- A removable motor hood of 1.5 mm sheet steel stands on a flat, machined cast shelf. Its lower edge needs a surface that can be sealed there, to IP65.
- Datum: the hood's inner front left corner, x to the right, y to the back.
- The wall's inside runs from (0, 0) to (125, 0), (125, 123.7) and (91, 145.7), then straight back. Its inner bend radius is 1.5 mm.
- On the left the wall runs back only 24.5 mm from the datum. From y = 15.5 it laps an upright neck of the casting, which closes this side. One of the hood's feet stands outside this wall, up to y = 15, and is bedded on the shelf too.
- A socket panel, 4 mm thick, closes the back at y = 208.5, where the shelf ends too. Its right edge is at x = 88.5. It is screwed to the casting, and the hood laps over its outside.
- The hood is lifted straight up over the motor. This is 80 mm square, with its corners rounded to a 107 mm circle, and centred at (51.5, 84.5).
- The hood's own feet clamp it down, outside the wall.
- Flood coolant outside, electrical parts inside.
- 200 a year.

The bare edge of the wall is 1.5 mm wide, too narrow to hold a reliable bead of gasket. This flange widens it to a land 12 mm deep on the inside, so the hood grows no larger.

- It is one piece from the front left corner round to the back. Separate strips would leave butt joints in the land, each a possible leak.
- Its outer edge follows the inside of the wall, with corner radii of 1.5 mm, so it fits closely for welding.
- At the slanted side it comes nearest to the motor and still clears it by 8 mm when the hood is lifted.
- It ends 0.5 mm before the socket panel, so it cannot hold the hood off its place.
- It does not seal the corner behind its end. Between the panel's edge and the wall it leaves a slot 2.5 mm wide and 4 mm long, open downward past the end of the shelf. Unfilled, this would let coolant in, and the hood would miss IP65. So the slot is filled from below with silicone sealant, 10 mm high, each time the hood is fitted, and the fitting instructions list this step. The sealant is a neutral-curing one, since the acid that other kinds give off corrodes electrical contacts. It cures for a day before coolant is turned on, and is cut through before the hood is lifted off.

The flange is laser cut from 3 mm S235, deburred and welded in. It has no holes, since the hood's feet take the screws. It is painted with the hood.

The model, in CadQuery:

```python
"""Hood flange. The land inside the hood's lower edge that is bedded on the shelf.

The hood's inner front left corner, the datum, is at (194.5, 5.5) here, and the shelf at z = 66. The axes point the same way.
"""

from math import atan2, tan
import cadquery as cq

ADAPTER_FRONT = 4
ADAPTER_BACK = 214
CASE_X = 287
MOTOR_Z = 66
HOOD_LEFT = 193
HOOD_RIGHT = 321
HOOD_JOG = (130, 152)
HOOD_LAND = 12
HOOD_LAP_Y = 30
SHEET = 1.5
BEND_R = 1.5
PANEL_T = 4
LAND_T = 3


def hood_outline(inset=0):
    """The hood from above, from the back end of its short left wall round to its lap on the socket panel."""
    left, right, front, side = HOOD_LEFT + inset, HOOD_RIGHT - inset, ADAPTER_FRONT + inset, CASE_X - inset
    back, mitre = ADAPTER_BACK + PANEL_T + SHEET - inset, inset * tan(atan2(HOOD_RIGHT - CASE_X, HOOD_JOG[1] - HOOD_JOG[0]) / 2)
    return [(left, HOOD_LAP_Y), (left, front), (right, front), (right, HOOD_JOG[0] - mitre),
            (side, HOOD_JOG[1] - mitre), (side, back), (CASE_X - 20, back)]


outer, inner = hood_outline(SHEET)[2:5], hood_outline(SHEET + HOOD_LAND)[2:5]
left, back = HOOD_LEFT + SHEET, ADAPTER_BACK - 0.5  # the slot behind this end is filled with sealant when the hood is fitted
outline = [(left, outer[0][1]), *outer, (outer[2][0], back), (inner[2][0], back), *inner[::-1], (left, inner[0][1])]

flange = (
    cq.Workplane("XY", origin=(0, 0, MOTOR_Z))
    .polyline(outline)
    .close()
    .extrude(LAND_T)
    .edges("|Z")
    .fillet(BEND_R)
)

result = flange
```
